The wrist of a training arm bends ±120° in a fork and holds the motor that turns the tool. Origin: where both axes cross; x along the bend axis, y rearward.

- Bend reducer output: face at x = −28, 36 across, M3 threads on a 28 mm circle, 3 mm dowel at radius 10. Its screws are reached from +x. The reducer's fixed ring, 54 across, ends at x = −30.
- Idle bearing, 37 outside, from x = 23 to 30; the outer ring must slide.
- Fork faces at x = ±30.5. At zero a 3 mm gauge pin comes through the fork's +x side at y = 0, z = 32, into the wrist.
- Tool motor: 40 square, y = −37 to 50. Its adapter seats at y = −39 with a 56 mm spigot, 2 long, and six M3 on a 62 mm circle, three above and three below, 30° apart. Its 5.2 mm lead boot lies on the +x side and slides in from the front.
- Motor cap: seats at y = 24, two M3 at x = ±26, z = ∓13.
- Fixed 5 mm stop pin: radius 25, toward the tool, reaches x = 26.9; contact at ±122°.

Peak 16 N m about the bend axis. Yearly need: 4,000.

The motor is longer than the wrist is deep, so the body is a sleeve round it, open at front and back. A356, gravity die cast round one sand core, gives that shape; four sides are then milled.

The outside is a drum of 36 mm radius round the bend axis and 59 mm wide, which leaves 1 mm to the fork on each side and 0.5 mm to the reducer's fixed ring. The bay is milled to 43 mm square, so the motor has 1.5 mm all round and 6.5 mm of wall is left at the reducer.

On the driven side a 1.5 mm recess centres the body on the reducer, and six M3 screws hold it. At peak each carries 16 / 0.014 / 6 = 190 N, mostly by friction. The idle side is bored to 37.02 mm, a sliding fit, and the same opening lets the screwdriver in.

The stop is a 6 mm track, 3 deep, in the side face; its round ends meet the pin. A groove of 12 mm diameter from the front lets the motor's lead boot pass.

The part in CadQuery (millimetres):

```python
"""Wrist body."""

from math import cos, radians, sin, tan
import cadquery as cq

PITCH = {3: 0.5}
CLEAR = {3: 3.4}


def polar(r, angle, centre=(0, 0)):
    return centre[0] + r * cos(radians(angle)), centre[1] + r * sin(radians(angle))


def circle_of(d, count, start=0):
    return [polar(d / 2, start + 360 * k / count) for k in range(count)]


FLANGE_D, OUT_D = 70, 36  # of the strain-wave reducers
BOLT_AT = circle_of(62, 12)
HUB_BOLTS = circle_of(28, 12, 15)[::2]
ROOT = 1.5  # depth of the recess that centres a link on a small reducer's output
G7 = 0.02
BEARING_D = 37 + G7
STOP_DOWEL_D, WRIST_OVERRUN = 5, 2  # the stop pin's diameter, and the degrees past the range at which it acts
BEND_X = -28  # output face of the bend reducer
BEND_STOP_R, BEND_RUN = 25, 120 + WRIST_OVERRUN - 1  # the pin's play adds a degree
WRIST_R, WRIST_HALF, WRIST_BACK, WRIST_ROOM, WRIST_ROOM_R = 36, 29.5, 24, 43, 6.5
COLLAR_Y = -39
LONG_BOLTS = [p for p in BOLT_AT if abs(p[0]) < 20]


def spin(points):
    """Revolves (radius, height) corners about z."""
    return cq.Workplane("XZ").polyline(points).close().revolve(360, (0, 0), (0, 1)).val()


def bore(d, depth, lead=0):
    """A machined round recess; `lead` is the chamfer at its mouth."""
    r = d / 2
    mouth = [(r + lead, 0), (r, -lead)] if lead else [(r, 0)]
    return spin([(0, 0), *mouth, (r, -depth), (0, -depth)])


def blind_hole(d, depth, drill_d, drill_depth):
    """A blind tapped or reamed hole; threads stand at their major diameter."""
    r, core = d / 2, drill_d / 2
    tip = drill_depth + core * tan(radians(20))
    return spin([(0, 0), (r, 0), (r, -depth), (core, -depth), (core, -drill_depth), (0, -tip)])


def tap(d, depth):
    return blind_hole(d, depth, d - PITCH[d], depth + 2.5 * PITCH[d])


def ream(d, depth):
    return blind_hole(d, depth, d - 0.2, depth + 1)


def place(tool, plane, origin, at=((0, 0),)):
    """Copies of a tool, sunk into the face in which the plane lies."""
    return (
        cq.Workplane(plane, origin=origin)
        .pushPoints(at)
        .eachpoint(lambda loc: tool.moved(loc), useLocalCoordinates=True)
    )


def make_wrist_body():
    left, right = (-WRIST_HALF, 0, 0), (WRIST_HALF, 0, 0)
    collar, back = (0, COLLAR_Y, 0), (0, WRIST_BACK, 0)
    length = WRIST_BACK - COLLAR_Y

    # the barrel across the fork, and the nose toward the tool
    nose = (
        cq.Workplane("XY")
        .polyline([(0, 0), (WRIST_HALF - 2, 0), (FLANGE_D / 2, -16), (FLANGE_D / 2, COLLAR_Y), (0, COLLAR_Y)])
        .close()
        .revolve(360, (0, 0), (0, 1))
    )
    envelope = cq.Workplane("XY").box(2 * WRIST_HALF, length, 2 * WRIST_R + 10).translate((0, (WRIST_BACK + COLLAR_Y) / 2, 0))
    wrist = cq.Workplane("YZ").circle(WRIST_R).extrude(WRIST_HALF, both=True).union(nose).intersect(envelope)

    # The bay of the tool motor
    room = (
        cq.Workplane("XZ", origin=collar)
        .rect(WRIST_ROOM, WRIST_ROOM)
        .extrude(-length)
        .edges("|Y")
        .fillet(WRIST_ROOM_R)
    )
    wrist = wrist.cut(room)

    # pilot, bearing seat and nose
    wrist = wrist.cut(place(bore(OUT_D, ROOT, 0.3), "ZY", left))
    wrist = wrist.cut(place(bore(BEARING_D, WRIST_HALF - WRIST_ROOM / 2 + 2, 0.3), "YZ", right))
    wrist = wrist.cut(place(bore(56, 2.5, 0.3), "XZ", collar))
    # the boot and the leads of the tool motor slide in along it
    wrist = wrist.cut(place(bore(12, 24), "XZ", collar, [(WRIST_ROOM / 2 - 2, 0)]))

    # its ends are the stops of the bend axis
    half = (STOP_DOWEL_D + 1) / 2
    inner, outer = BEND_STOP_R - half, BEND_STOP_R + half
    start, end = 180 - BEND_RUN, 180 + BEND_RUN
    track = (
        cq.Workplane("YZ", origin=right)
        .moveTo(*polar(outer, start))
        .threePointArc(polar(outer, 180), polar(outer, end))
        .threePointArc(polar(half, end + 90, polar(BEND_STOP_R, end)), polar(inner, end))
        .threePointArc(polar(inner, 180), polar(inner, start))
        .threePointArc(polar(half, start - 90, polar(BEND_STOP_R, start)), polar(outer, start))
        .close()
        .extrude(-3)
    )
    wrist = wrist.cut(track)

    # hub bolts, with spots for their heads
    hub_bolts = (
        cq.Workplane("YZ", origin=(BEND_X, 0, 0))
        .pushPoints(HUB_BOLTS)
        .circle(CLEAR[3] / 2)
        .extrude(-BEND_X - WRIST_ROOM / 2)
    )
    hub_spots = (
        cq.Workplane("YZ", origin=(1 - WRIST_ROOM / 2, 0, 0))
        .pushPoints(HUB_BOLTS)
        .circle(6 / 2)
        .extrude(-4)
    )
    wrist = wrist.cut(hub_bolts).cut(hub_spots)

    # taps for the ring and the cap
    wrist = wrist.cut(place(tap(3, 7), "XZ", collar, LONG_BOLTS))
    wrist = wrist.cut(place(tap(3, 6), "ZX", back, [(13, -26), (-13, 26)]))

    # The hole by which the output's dowel clocks a link
    wrist = wrist.cut(place(ream(3, 2.5), "ZY", (BEND_X, 0, 0), [(0, 10)]))
    # at zero a gauge pin goes through the fork into the wrist
    wrist = wrist.cut(place(ream(3, 5), "YZ", right, [(0, 32)]))
    return wrist


result = make_wrist_body()
```
